Design the upper deck of a small camera drone. It carries the video unit and the rear mounts over the circuit boards. Coordinates are from the aircraft's centre, x left and y aft, in mm.

- It rests on three posts, with M2 screws from above at (±13.3, −35) and (0, 40).
- The video unit, 37.8 wide, 44 long and 37 g, is centred at y = 0.5. Two cable ties, 1.8 × 0.8, go round unit and deck.
- Two soft mounts stand on the rear, held from below by 2.2 mm tapping screws at (±4.5, 30.7) and (±3, 35.7).
- The camera's back, 21 wide, is at y = −36.7. The deck should catch it in a crash.
- The video unit's wires rise near the centre line just ahead of y = −29.
- The canopy's edge stands on the front corners near (±16, −34).

Expect 15 g shocks, so 5.5 N from the video unit. The 5.8 GHz antennas are close by and mustn't be shielded. Cost matters: 3,000 a year.

The video unit sets the width: 38 mm for a 37.8 mm box. Phenolic laminate doesn't shield the antennas and is cheap, and 1.5 mm sheet is enough. Taking the unit's 5.5 N at the middle of the 75 mm between posts, the moment is 5.5 × 75/4 = 103 N mm. The narrowest section under the unit has about 12 mm of material left between windows and notches, or 4.5 mm³, so the stress is about 23 MPa.

The plate is drilled and routed, with 1.1 mm radii in the windows. Notches 1.2 mm deep along both sides keep the ties from sliding. At the front, two lugs stop 0.5 mm behind the camera and catch it in a crash. Between them a curved bay lets the cables up. Rounded ears surround the front posts and reach out under the canopy's edge. The tail narrows to a 3.2 mm radius round the rear post. Holes for the tapping screws are 2.4 mm, so the threads bite only in the mounts.

CAD program (CadQuery, mm):

```python
"""Top plate."""

import math
import cadquery as cq

SIDES = (1, -1)
M2_CLEAR = 2.2
TAPPER_CLEAR = 2.4
ROUTED_R = 1.1
BAY_Y = -28.8
STACK, STACK_Y = 20, -1  # standard board stack: four M2 on 20 x 20
FRONT_POST, TAIL_POST = (13.3, -35), (0, 40)
POSTS = [(s * FRONT_POST[0], FRONT_POST[1]) for s in SIDES] + [TAIL_POST]
TOP_T, TOP_HALF, EAR_R, TOP_TAIL_R = 1.5, 19, 2.5, 3.2
TOP_NECK_Y, TOP_SIDE_Y, TOP_TAPER = -23.5, (-16.5, 15), [(13, 23), (8.6, 33)]
SKIRT_SEAT = (16.7, -34.2)  # the canopy's skirt stands on the ear
TIE_NOTCHES, NOTCH_W, NOTCH_DEEP = (-13, -4, 9), 3.6, 1.2
TOP_WINDOWS = [[(10, -5.5), (13.3, -9.8), (15.3, -8), (15.3, 2.8), (12.6, 5), (9, 2.8), (9, -3.5)],
               [(3, 16.3), (5, 13.8), (9, 13.6), (10.6, 15.2), (6.6, 18.6)],
               [(7.3, -23.5), (9.6, -23.5), (10.4, -16), (8.6, -14), (6.8, -15.5)]]
TOP_CENTRE_WINDOW = [(0, -8), (5.5, -4), (5.5, 6.5), (0, 10), (-5.5, 6.5), (-5.5, -4)]
LUG_X, LUG_PLAY = 8.8, 0.5  # these lugs back the camera up in a crash
TOP_SPARE_HOLE, TOP_STACK_Y = (5.5, 21.5), 1
PIVOT = (-45.2, 18.2)
YOKE_Y = 30.7
YOKE_SCREW_X = 4.5
TAIL_SCREW = (35.7, 20.9)
BAR_SCREW_X = 3
CAMERA_BACK = 8.5


def flipped(points):
    return [(-x, y) for x, y in reversed(points)]


STACK_HOLES = [(s * STACK / 2, STACK_Y + t * STACK / 2) for s in SIDES for t in SIDES]
YOKE_SCREWS = [(s * YOKE_SCREW_X, YOKE_Y) for s in SIDES]
BAR_SCREWS = [(s * BAR_SCREW_X, TAIL_SCREW[0]) for s in SIDES]
TOP_HOLES = [(x, y - STACK_Y + TOP_STACK_Y) for x, y in STACK_HOLES] + POSTS + [(s * TOP_SPARE_HOLE[0], TOP_SPARE_HOLE[1]) for s in SIDES]


def edges_near(body, places, within=0.01):
    return body.edges("|Z").filter(
        lambda e: any(math.dist((e.Center().x, e.Center().y), p) < within for p in places))


def make_top_plate():
    post_x, post_y = FRONT_POST
    lug_y = PIVOT[0] + CAMERA_BACK + LUG_PLAY
    ear_in, ear_out = (post_x - math.sqrt(EAR_R ** 2 - (post_y - lug_y) ** 2), lug_y), SKIRT_SEAT
    tail = (TOP_TAIL_R, TAIL_POST[1])

    # the camera bay's arc leaves the centre line square to it
    bay_drop = BAY_Y - lug_y
    bay_r = (LUG_X ** 2 + bay_drop ** 2) / (2 * bay_drop)
    bay_angle = math.atan2(bay_drop, LUG_X)
    bay_mid = (bay_r * math.sin(bay_angle), BAY_Y - bay_r * (1 - math.cos(bay_angle)))

    flank = [ear_out, (post_x + EAR_R, TOP_NECK_Y), (TOP_HALF, TOP_SIDE_Y[0])]
    for y in TIE_NOTCHES:
        flank += [(TOP_HALF, y - NOTCH_W / 2 - NOTCH_DEEP / 2), (TOP_HALF - NOTCH_DEEP, y - NOTCH_W / 2 + NOTCH_DEEP / 2),
                  (TOP_HALF - NOTCH_DEEP, y + NOTCH_W / 2 - NOTCH_DEEP / 2), (TOP_HALF, y + NOTCH_W / 2 + NOTCH_DEEP / 2)]
    flank += [(TOP_HALF, TOP_SIDE_Y[1]), *TOP_TAPER, tail]

    half = (
        cq.Workplane("XY")
        .moveTo(0, BAY_Y)
        .threePointArc(bay_mid, (LUG_X, lug_y))
        .lineTo(*ear_in)
        .threePointArc((post_x, post_y - EAR_R), ear_out)
        .polyline(flank[1:], includeCurrent=True)
        .threePointArc((TOP_TAIL_R * math.sqrt(0.5), TAIL_POST[1] + TOP_TAIL_R * math.sqrt(0.5)),
                       (0, TAIL_POST[1] + TOP_TAIL_R))
        .close()
        .extrude(TOP_T)
    )
    rounded = [p for p in flank[1:] if p[0] != TOP_HALF] + [ear_in, (TOP_HALF, TOP_SIDE_Y[1])]
    half = edges_near(half, rounded).fillet(ROUTED_R)
    plate = half.union(half.mirror("YZ"))

    for window in TOP_WINDOWS + [flipped(w) for w in TOP_WINDOWS] + [TOP_CENTRE_WINDOW]:
        plate = plate.cut(
            cq.Workplane("XY").polyline(window).close().extrude(TOP_T).edges("|Z").fillet(ROUTED_R))

    for places, diameter in ((TOP_HOLES, M2_CLEAR), (YOKE_SCREWS + BAR_SCREWS, TAPPER_CLEAR)):
        plate = plate.cut(
            cq.Workplane("XY").pushPoints(places).circle(diameter / 2).extrude(TOP_T))
    return plate


result = make_top_plate()
```
